- Job: gives the thread for two screws that hold a floor-anchor bracket to a closed steel tube of a machine stand.
- Datum: midway between the two screws, on the tube's inner wall.
- Screws: M10, at 25 mm to either side, level. They pass an 8 mm bracket and the 4 mm tube wall and reach 11 mm beyond it.
- Tube: 100 × 80 × 4 mm. Inside, the wall is flat for 84 mm along the screws' line. In most places the tube's open end is 30 mm below the datum, and it is closed later.
- Load: each screw is tightened to about 26 kN. Friction then holds up to 6 kN of lift on the bracket.
- Nobody can reach inside once the stand is finished.
- Needed: 840 a year.

The 4 mm wall is too thin to hold two M10 screws at full tension, and a loose nut could not be held in a closed tube. So a tapped bar of S235 is welded inside before the tube is closed.

It is sawn from 30 × 12 mm flat bar. With 11 mm of thread engaged, the shear area is about π × 10 × 11 × 0.8 = 276 mm². At 136 MPa shear yield that holds 38 kN, against 26 kN.

The length of 80 mm leaves 2 mm at each end within the 84 mm flat, so the bar lies against the wall and clear of the corner radii. The 30 mm width puts its lower edge 15 mm inside the open end, where a torch reaches it. Both threads go right through, so the plate fits either way round.

The model, in FreeCAD:

```python
"""Nut plate."""

import FreeCAD as App
import Part
from FreeCAD import Vector

NUT_BAR_W, NUT_BAR_T, NUT_PLATE_L = 30, 12, 80  # a tapped bar inside the tube, behind the bracket
ANCHOR_SCREW_GAP = 50
NUT_PLATE = (NUT_PLATE_L, [a * ANCHOR_SCREW_GAP / 2 for a in (-1, 1)])  # length, threads


def tapped_bar(length, threads):
    bar = Part.makeBox(length, NUT_BAR_W, NUT_BAR_T, Vector(-length / 2, -NUT_BAR_W / 2, 0))
    for x in threads:
        bar = bar.cut(Part.makeCylinder(10 / 2, NUT_BAR_T + 2, Vector(x, 0, -1)))
    return bar


result = tapped_bar(*NUT_PLATE)
Part.show(result)
```
